Under the front cover of a tracked robot, one part carries the power electronics above the motors. 100 a year. In mm from its middle, x across, y aft:

- It bridges hull walls 594 apart and rests on flat ledges outside them, with M6 threads at (±328, ±165).
- Two motor drivers at (±215, -80), M5 on 84 x 174. They shed their heat through fins on top and through their bases.
- Control box at (0, -100), M5 on 210 x 110.
- Contactor (90, 145) and converter (-90, 145), M5 at ±44 across. Fuse (0, 175), M5 at ±28.
- Cables pass down at (±215, 70) in grommets for 40 holes, and at (29, 70) for a 22 hole.
- The motors' tops are 149 below the ledges.
- About 5 kg in all, shaken at 3 g. Damp air; the units are sealed.

Heat decides the material: 2 mm aluminium 5052, left bare, spreads what the drivers shed through their bases, and stands damp air without paint.

A flat sheet of that thickness would sag and drum over 594 mm. Both long edges are therefore folded down, 24 mm below the underside. This makes the section about 70 times stiffer, and the motors are far below. The flanges stop at x ±290, inside the hull walls, while the sheet runs on as ears to ±345 that lie on the ledges.

The ears' holes are 8 mm for M6, since the ledges belong to a welded hull. All units are screwed from above into M5 clinch nuts pressed into 6.4 mm holes; nobody can hold a nut underneath once the motors are in. So the whole shelf is fitted out on the bench and dropped in with four screws. The cable holes are cut to the grommets' 40 and 22 mm.

The model, in CadQuery:

```python
"""Shelf. Bridges the hull over the motors, with a flange down each long edge.

The origin is the robot's, not the shelf's: the shelf's middle lies at y = -445, and its underside at z = 458.
"""

import cadquery as cq

SIDES = {"left": 1, "right": -1}
CLEAR = {4: 4.5, 5: 5.5, 6: 7, 10: 11, 12: 13.5}  # clearance holes
CLINCH = {5: (6.4, 8.7, 2), 6: (8.7, 11, 4)}  # self-clinching nuts: hole, body, height
COVER, SHEET, PLATE = 1.5, 2, 3  # sheet thicknesses: covers; this shelf; hull
HULL_X = 300
FENDER_Z = 455
LEDGE_Z = FENDER_Z + PLATE
GROMMETS = {"lead": (10, 16, COVER), "hose": (16, 22, SHEET), "cable": (32, 40, SHEET)}  # bore, hole, sheet
CONVERTER_FUSE_AT = (0, -270)
BRANCH_SCREW_X = 28
SHELF_YS, SHELF_X, SHELF_SCREWS = (-640, -250), 345, (656, 330)
SHELF_Y = sum(SHELF_YS) / 2
DRIVER_AT = (215, -525)
DRIVER_SCREWS = (84, 174)
SHELF_PORT = (215, -375)
BRAKE_PORT = (29, -375)
CONTACTOR_AT, CONVERTER_AT, UNIT_SCREW_X = (90, -300), (-90, -300), 44
BOX_Y = -545
BOX_SCREWS = (210, 110)


def grid(size, centre=(0, 0)):
    """The corners of a rectangular hole pattern."""
    return [(centre[0] + i * size[0] / 2, centre[1] + j * size[1] / 2) for i in (1, -1) for j in (1, -1)]


SHELF_SCREW_POINTS = grid(SHELF_SCREWS, (0, SHELF_Y))
DRIVER_SCREW_POINTS = [p for side in SIDES.values() for p in grid(DRIVER_SCREWS, (side * DRIVER_AT[0], DRIVER_AT[1]))]
UNIT_SCREW_POINTS = [(x + way * UNIT_SCREW_X, y) for x, y in (CONTACTOR_AT, CONVERTER_AT) for way in (1, -1)]
BRANCH_SCREW_POINTS = [(CONVERTER_FUSE_AT[0] + way * BRANCH_SCREW_X, CONVERTER_FUSE_AT[1]) for way in (1, -1)]
BOX_SCREW_POINTS = grid(BOX_SCREWS, (0, BOX_Y))

x, (y0, y1) = HULL_X - 10, SHELF_YS
flange = 22  # straight part, below the bend
bend = SHEET  # inside radius
bottom = cq.Workplane("XY", origin=(0, SHELF_Y, LEDGE_Z - bend - flange))
base = cq.Workplane("XY", origin=(0, SHELF_Y, LEDGE_Z))
top = cq.Workplane("XY", origin=(0, 0, LEDGE_Z + SHEET))

# the sheet between its two folded flanges
inside = (
    bottom.box(2 * x, y1 - y0 + 2 * bend, flange + bend, centered=(True, True, False))
    .edges("|X and >Z")
    .fillet(bend)
)
channel = (
    bottom.box(2 * x, y1 - y0 + 2 * (bend + SHEET), flange + bend + SHEET, centered=(True, True, False))
    .edges("|X and >Z")
    .fillet(bend + SHEET)
    .cut(inside)
)

# the ears, which reach out over the hull
ears = base.box(2 * SHELF_X, y1 - y0 - 20, SHEET, centered=(True, True, False))

result = (
    channel.union(ears)
    .copyWorkplane(top)
    .pushPoints(SHELF_SCREW_POINTS)
    .hole(CLEAR[6] + 1, SHEET)
    .pushPoints(DRIVER_SCREW_POINTS + UNIT_SCREW_POINTS + BRANCH_SCREW_POINTS + BOX_SCREW_POINTS)
    .hole(CLINCH[5][0], SHEET)
    .pushPoints([(side * SHELF_PORT[0], SHELF_PORT[1]) for side in SIDES.values()])
    .hole(GROMMETS["cable"][1], SHEET)
    .pushPoints([BRAKE_PORT])
    .hole(GROMMETS["hose"][1], SHEET)
)
```
